- Job: one of two pivots on which the clear front cover of a desktop machine swings. It also loads the friction springs that hold the cover open.
- Datum: the face of the housing's pivot boss, z = 0, outward positive. An M5 threaded insert, 6 mm deep, lies behind it.
- Stacked on the boss: cover ear, 3 mm thick with a 10.2 mm hole; flat washer, 0.5 mm; two nested wave springs, 23 mm inside and 27.6 mm outside, 1.7 mm high together when they push with 80 N.
- The springs must be centred and always work at that height.
- A stop lug on the boss reaches out to radius 15 mm and should be hidden.
- The cover weighs about 0.27 kg and turns 105 degrees.
- The user removes the cover by hand, indoors.
- A dry thread lock that acrylic bears, and that a hand can undo, holds the stud in the insert.
- 8,000 a year.

The spring height must not depend on how hard someone tightens the cap. So the 9.94 mm journal ends in a shoulder that seats on the boss, and the spring seat lies 5.2 mm above it: 3 for the ear, 0.5 for the washer and 1.7 for the springs.

A 22.6 mm spigot centres the springs. Its face stops 0.6 mm short of the washer, so only the springs press on the ear. The head is 30 mm across, which covers springs and lug and gives fingers a grip. The whole cap stands 7 mm off the boss.

The M5 stud is 6 mm long, with a relief under the shoulder so that it screws right home. There the core is 3.9 mm across, and the springs' 80 N alone makes 80 / 11.8 = 7 MPa. Tightening asks far more: a hard 1 N m by hand pulls with about 1 / (0.2 x 0.005) = 1000 N, or 85 MPa, and about half of that torque twists the core with 44 MPa. Together they make sqrt(85² + 3 x 44²) = 114 MPa. Aluminium 6061-T6 yields at about 275 MPa, so it is ample.

As the cover swings, the springs can drag the cap round with about 80 x 0.2 x 12.7 = 200 N mm, one way on opening and the other on closing. The thread lock keeps that from unscrewing it. Every surface is round about one axis, so the cap is turned from bar and parted off.

CAD program (FreeCAD, mm):

```python
"""Pivot cap."""

import FreeCAD as App
import Part
from FreeCAD import Vector

VISOR_T = 3
CAP_D, CAP_FACE = 30, 7
PIVOT_D = 10
PIVOT_THREAD = 5
PIVOT_STUD = 6
RELIEF = 1.2
PIVOT_SPRING = dict(inner=23, outer=27.6, sheet=0.3, high=1.4)
PIVOT_WASHER_T = 0.5
PIVOT_SPRINGS = 2  # nested on each pivot, they push with 80 N: twice the friction that the visor's weight asks


def turned(points):
    """Revolves a half section of (radius, z) points about z."""
    corners = [Vector(r, 0, z) for r, z in points]
    section = Part.Face(Part.makePolygon(corners + corners[:1]))
    return section.revolve(Vector(0, 0, 0), Vector(0, 0, 1), 360)


THREAD_PITCH = {1.6: 0.35, 2: 0.4, 2.5: 0.45, 3: 0.5, 4: 0.7, 5: 0.8, 9: 0.5, 12: 1}


def cap_profile():
    """Stud, journal for the visor, spigot and seat for the wave spring, and the head; the boss lies at z = 0."""
    r, journal, stud, spigot = CAP_D / 2, PIVOT_D / 2 - 0.03, PIVOT_THREAD / 2, PIVOT_SPRING["inner"] / 2 - 0.2
    step, seat = (VISOR_T + PIVOT_WASHER_T + gap for gap in (0.6, PIVOT_SPRING["high"] + (PIVOT_SPRINGS - 1) * PIVOT_SPRING["sheet"]))
    return [(stud - 0.5, -PIVOT_STUD), (stud, 0.5 - PIVOT_STUD), (stud, 0), (journal - 0.3, 0), (journal, 0.3), (journal, step), (spigot, step), (spigot, seat),
            (r, seat), (r, CAP_FACE - 0.5), (r - 0.5, CAP_FACE)]


def solid_of(profile):
    """The solid of a turned profile of (radius, z) points."""
    return turned([(0, profile[0][1]), *profile, (0, profile[-1][1])])


def thread_relief(d, start, width):
    core = d / 2 - 0.7 * THREAD_PITCH[d]
    return turned([(core, start), (d / 2, start), (d / 2, start + width), (core, start + width)])


cap = solid_of(cap_profile())
cap = cap.cut(thread_relief(PIVOT_THREAD, -RELIEF, RELIEF)).removeSplitter()

result = cap
Part.show(result)
```
